Under a robot's forearm there's an inspection window for a drive belt, and it needs a removable cover. The window is 27 mm along the arm and 42 mm across. Around it is a flat machined recess, 38 × 63 mm with 6 mm corner radii, so the cover has to stay inside that. Two M3 threads lie on the window's crosswise centreline, 26 mm either side of the middle.

The belt runs about 12 mm above the recess's floor and never touches the cover. The cover must keep out dust and splashes on a bed of non-setting sealant, and survive being taken off by fitters many times. It carries no load. The arm is painted, and this should match. Quantity: 300 a year.

With no load and a flat seat, a piece of sheet is enough. I make it 37 × 62 mm with 6 mm corners, which leaves 0.5 mm all round in the recess. It overlaps the window by 5 mm along the arm and 10 mm across, so the sealant has a continuous band to sit in.

The thickness is 1.5 mm. Only two screws hold the lid, and it must stay flat between them and when a fitter prises it off the sealant. 5052-H32 aluminium won't rust if the paint gets scratched.

Two 3.4 mm holes at 26 mm clear the M3 screws. They fall on the wide overlap, outside the window.

Laser cutting makes outline and holes together, with no tool to buy for 300 pieces. Tumbling takes off the sharp edges, and the lid is painted like the arm.

CAD program (CadQuery, mm):

```python
"""Waist lid."""

import cadquery as cq

CLEARANCE = {3: 3.4, 4: 4.5, 5: 5.5, 6: 6.6, 8: 9, 12: 14}
WINDOW_R = 6
LID_SIZE = (37, 62)
LID_T = 1.5
LID_HOLES = 26

lid = (
    cq.Workplane("XY")
    .box(*LID_SIZE, LID_T, centered=(True, True, False))
    .edges("|Z")
    .fillet(WINDOW_R)
    .cut(
        cq.Workplane("XY")
        .pushPoints([(0, LID_HOLES), (0, -LID_HOLES)])
        .circle(CLEARANCE[3] / 2)
        .extrude(LID_T)
    )
)

result = lid
```
